A pick head has a wing that tips down by 7°, or up to 22° when reset. This part hinges the wing and stops it.

From the hinge axis, with the wing pointing left:
- The hinge pin is 5 mm in diameter, runs in the fork's bushes and must turn with this part. The bush flanges are 25.0 mm apart, and the fork's floor is 6 mm to the right.
- The wing's upper face lies 5 mm below the axis. Two countersunk M4 screws come up through it, 5 mm left of the axis and 14 mm apart, and enter by 7 mm.
- A fixed stop screw with a 4 mm pad points right, 24 mm above the axis. Tipping ends against it with 130 N, twice a pick, for millions of picks.
- An arm crosses 33 mm above the axis.

Two hundred are needed each year.

Hinge, wing seat and stop must keep their angles to each other, so they are one piece, milled from 6061-T6 with a reamed bore that is masked when the rest is anodised.

The hub is 24.9 mm wide, which leaves 0.1 mm of end play between the flanges. Its right side is a 5 mm radius that turns clear of the fork's floor by 1 mm. To the left a flat tail runs 9 mm out to seat the wing. An M3 set screw through the tail locks the pin, so the pin turns in the bushes and not in the aluminium.

The stop is a lever 8 x 8 mm with a round nose centred 25 mm up, so it meets the pad cleanly at any setting. At the hub, 130 N x 20 mm gives 30 MPa, and 4.5 mm root radii ease it further. The tightest place is the 0.5 mm between the M4 threads and the bore.

CAD program (build123d, mm):

```python
"""Knuckle."""

from build123d import *

LEAD_IN = 0.3  # at the mouth of each reamed hole
ROOT_HOLE = 5.5
ROOT_PITCH = 14
MOVING_ROOT_X = -33
ROOT_ZS = (ROOT_PITCH / 2, -ROOT_PITCH / 2)
BODY_T = 10
FORK_GAP = 26
HINGE_X = -33.5
HINGE_D = 5
BUSH_FLANGE_T = 0.5
END_PLAY = 0.1
KNUCKLE_W = FORK_GAP - 2 * BUSH_FLANGE_T - END_PLAY
KNUCKLE_TAIL = 9
KNUCKLE_HOLE_X = MOVING_ROOT_X - ROOT_HOLE - HINGE_X
LEVER_L, LEVER_W, LEVER_ROOT_R = 25, 8, 4.5


def lead_in(diameter, size=LEAD_IN):
    """A chamfer on the mouth of the hole at the present locations."""
    Cone(diameter / 2 - size, diameter / 2 + size, 2 * size, align=(Align.CENTER, Align.CENTER, Align.MAX), mode=Mode.SUBTRACT)


def facing(origin, normal):
    return Plane(origin=origin, z_dir=normal).location


def knuckle_hub():
    with BuildSketch() as hub:
        Circle(BODY_T / 2)
        Rectangle(KNUCKLE_TAIL, BODY_T, align=(Align.MAX, Align.CENTER))
    return hub.sketch


def knuckle_plan():
    """The hub with the lever for the tilt stop."""
    with BuildSketch() as plan:
        add(knuckle_hub())
        with Locations((0, LEVER_L / 2)):
            SlotCenterToCenter(LEVER_L, LEVER_W, rotation=90)
        fillet([plan.vertices().sort_by_distance((-LEVER_W / 2, BODY_T / 2, 0))[0], plan.vertices().sort_by_distance((LEVER_W / 2, BODY_T / 3, 0))[0]], LEVER_ROOT_R)
    return plan.sketch


with BuildPart() as knuckle:
    extrude(knuckle_hub(), KNUCKLE_W / 2, both=True)
    chamfer(knuckle.edges().filter_by(Plane.XY), LEAD_IN)
    extrude(knuckle_plan(), LEVER_W / 2, both=True)
    Hole(HINGE_D / 2)
    with Locations(*[facing((0, 0, side * KNUCKLE_W / 2), (0, 0, side)) for side in (1, -1)]):
        lead_in(HINGE_D)
    with Locations(*[facing((KNUCKLE_HOLE_X, 0, z), (0, 1, 0)) for z in ROOT_ZS]):
        Hole(4 / 2)
    with Locations(facing((-KNUCKLE_TAIL, 0, 0), (-1, 0, 0))):  # set screw
        Hole(3 / 2, KNUCKLE_TAIL)

result = knuckle.part
```
